- Base of a crank drive that lifts a loaded table. It spreads the drive's pull into the chassis.
- Datum: the point on the chassis pad below the crank's axis, on the vehicle's centre line; x forward, y left.
- Pad: 12 mm steel, which may be tapped, except in a window from x −34 to 42 and y −75 to −25.
- On top stands the reducer's mount, a 12 mm plate on edge from x −110 to 75 and y −95 to −83, welded on.
- A rod pulls the crank forward along y −124.5, up to 140 mm above the pad: 7.4 kN in use, 18 kN at the driver's limit in mid-stroke.
- The chassis web stands at y −150.
- The drive is lowered straight down past two levers that reach back to x 57, between y −139 and −110.
- The drive must come out for repair.
- 300 a year.

The pull tips the drive forward and tries to lift its rear. At the limit that is 18 kN × 0.14 m = 2,520 N m. The pull also runs about 35 mm outboard of the mount's middle, so screws on one side of it would let the foot peel up.

I therefore use a 12 mm plate with six M10 screws on both sides of the rod's line: two inboard at y −22, two outboard at y −139, and two close together at the heel, where the lift is greatest. Taken about the front edge, the hardest loaded screw sees 2,520 × 0.166 / 0.0739 m² = 5.7 kN.

S235 suits the weld to the mount, and the blank is laser-cut and drilled. The rear runs back to x −120, beyond the mount's own heel. The front outboard corner is notched to x 54 and y −107, which leaves 3 mm behind and beside the levers as the drive comes down. In the notch's inner corner, drawn with an 8 mm radius, only 0.9 mm is left; that corner should be cut with a 3 mm radius, which keeps 3 mm there too. Toward the web 2 mm stay free.

The model, in CadQuery:

```python
"""Lift foot."""

import cadquery as cq

FOOT_T = 12
FOOT_W = 152
FOOT_SPAN = (-148, -6)
MOUNT_HEEL = 110
FOOT_HEEL, FOOT_NOTCH = [(-FOOT_W / 2, -56), (-90, -70), (-MOUNT_HEEL - 10, -70)], (54, -107)  # the notch passes the tie levers
FOOT_SCREWS = [(-58, -22), (58, -22), (-65, -112), (-90, -112), (-8, -139), (42, -139)]
CLEAR = {3: 3.4, 4: 4.5, 5: 5.5, 6: 6.6, 8: 9, 10: 11}


def foot_outline(outer):
    """The plan of the lift foot and of the pad under it; `outer` is the edge toward the right web."""
    x, inner = FOOT_W / 2, FOOT_SPAN[1]
    points = [(FOOT_HEEL[-1][0], outer), (FOOT_NOTCH[0], outer), FOOT_NOTCH, (x, FOOT_NOTCH[1]), (x, inner), (-x, inner), *FOOT_HEEL]
    return cq.Workplane("XY").polyline(points).close()


result = (
    foot_outline(FOOT_SPAN[0])
    .extrude(FOOT_T)
    .edges("|Z")
    .fillet(8)
    .faces(">Z")
    .workplane(origin=(0, 0, 0))
    .pushPoints(FOOT_SCREWS)
    .hole(CLEAR[10])
)
```
